If a gantry's carriage overruns, an elastomer buffer catches it. This part holds the buffer on the bridge.

- Mounting pad: 90 long in the direction of travel, 110 high, with four M12 threads. Measured from the buffer's seat, they lie at 32 and 70, and 17 either side of mid-height. Screws get 13 of thread.
- Buffer: 80 diameter, with an M16 stud that reaches 16 behind its seat. Its axis is 37 off the pad, at mid-height.
- Force: up to 40 kN along the buffer's axis, away from the carriage.
- Two ribs, 12 thick and 72 x 72, are welded into the corner behind the buffer, 41 either side of mid-height.
- Quantity: 80 a year.

One face must lie on the pad and another must stand square to it behind the buffer. That is a steel angle, so I saw 110 lengths of 90 x 90 x 12 in S235, which also takes the ribs' welds.

The standing leg alone would not do: 40,000 x (37 − 12) / (110 x 12² / 6) = 379 MPa at its root, against a yield of 235. The ribs carry that moment into the base.

Four 13.5 holes take the M12 screws. Tipping about the far edge pulls about 11 kN on each screw of the front pair, and shear is 10 kN each, which M12 bears. The screws sit 17 off the middle, so their heads clear the ribs. The buffer's M16 thread is cut right through the 12 mm leg, so no nut is needed behind it. Powder coat follows the welding.

The model, in build123d:

```python
"""End stop."""

from build123d import *

RIGHT = (1, 0, 0)
BACK = (0, 1, 0)
ON = (Align.CENTER, Align.CENTER, Align.MIN)
CLEAR = {4: 4.5, 5: 5.5, 6: 6.6, 8: 9, 10: 11, 12: 13.5}


def both(v):
    return (-v, v)


def grid(xs, ys):
    return [(x, y) for x in xs for y in ys]


BUFFER_OUT = 37
BUFFER_THREAD = 16
STOP_LEG = 90
STOP_T = 12
STOP_L = 110
STOP_SCREWS = grid((32, 70), both(17))


def drill(points, way, d, depth):
    """Holes from the given points inward."""
    with Locations(*[Plane(p, z_dir=way) for p in points]):
        Cylinder(d / 2, depth, align=ON, mode=Mode.SUBTRACT)


with BuildPart() as stop:
    with BuildSketch():
        Polygon((0, 0), (STOP_LEG, 0), (STOP_LEG, STOP_T), (STOP_T, STOP_T), (STOP_T, STOP_LEG), (0, STOP_LEG), align=None)
    extrude(amount=STOP_L / 2, both=True)
    drill([(x, 0, z) for x, z in STOP_SCREWS], BACK, CLEAR[12], STOP_T)
    drill([(0, BUFFER_OUT, 0)], RIGHT, BUFFER_THREAD, STOP_T)

result = stop.part
```
